An inductive sensor finds the top of a router's vertical travel by a target on the moving slide. From the rear face of the slide's 10 mm aluminium plate, the sensor's face lies 16 mm behind. The sensor detects mild steel at up to 4 mm, and the gap should be 1 to 2 mm. The target's centre passes 2 mm to one side of the sensor's eye, and at the upper hard stop it is still 2 mm below it; the signal must come at least 5 mm before that stop. The plate's front can be reached with a key. Dusty indoor use, no load, 300 a year.

Aluminium would cut the sensor's range to about 0.4 of its 4 mm, or 1.6 mm, which leaves nothing over a sensible gap. So the target is free-cutting steel, turned from bar and blackened against rust.

A length of 14.5 mm leaves a gap of 1.5 mm. With a 16 mm diameter and the 2 mm side offset, the edge reaches the eye when the centre is 7.7 mm below it, about 5.7 mm before the stop.

An M4 screw through the plate holds it, in a blind thread 7.5 mm deep. The drill stops about 4 mm short of the other end, so the sensor sees a whole steel face. Being round, the target needs no alignment.

The part in FreeCAD (millimetres):

```python
"""Z target. What the Z home sensor sees: the face at Z = 0. The threaded end, at Z = 14.5, lies against the rear face of the slide's plate"""

import math
import FreeCAD as App
import Part
from FreeCAD import Vector

UP = Vector(0, 0, 1)
ORIGIN = Vector()
PANEL = 12
BAR = 10
PITCH = {3: 0.5, 4: 0.7, 5: 0.8, 6: 1}
EG_HEIGHT = 24
SENSOR_T = 7
SENSOR_GAP = 1.5
Z_TARGET_D = 16
Z_TARGET_THREAD = 7.5
WALL_Y = 274
BEAM_Y = WALL_Y - PANEL
X_SEAT_Y = BEAM_Y + 2
CARRIAGE_BACK = X_SEAT_Y - EG_HEIGHT
CARRIAGE_Y = CARRIAGE_BACK - BAR
Z_SEAT_Y = CARRIAGE_Y + 1
SLIDE_BACK = Z_SEAT_Y - EG_HEIGHT
Z_TARGET_H = CARRIAGE_Y - SENSOR_T - SENSOR_GAP - SLIDE_BACK


def rounds(seats, way, d, start, end):
    """A cylinder at each seat, from start to end along way."""
    return [Part.makeCylinder(d / 2, abs(end - start), s + way * min(start, end), way) for s in seats]


def disc(d, start, end):
    return rounds([ORIGIN], UP, d, start, end)[0]


def drilled(seats, way, d, depth):
    """Blind holes against way, with the point of a 118 degree drill."""
    point = d / 2 / math.tan(math.radians(59))
    holes = rounds(seats, way, d, 0, -depth)
    return holes + [Part.makeCone(d / 2, 0, point, s - way * depth, way * -1) for s in seats]


target = disc(Z_TARGET_D, 0, Z_TARGET_H)
target = target.makeChamfer(0.5, [max(target.Edges, key=lambda e: e.CenterOfMass.z)])
for hole in drilled([UP * Z_TARGET_H], UP, 4 - PITCH[4], Z_TARGET_THREAD + 2):
    target = target.cut(hole)
target = target.cut(disc(4, Z_TARGET_H - Z_TARGET_THREAD, Z_TARGET_H))

result = target.removeSplitter()
Part.show(result)
```
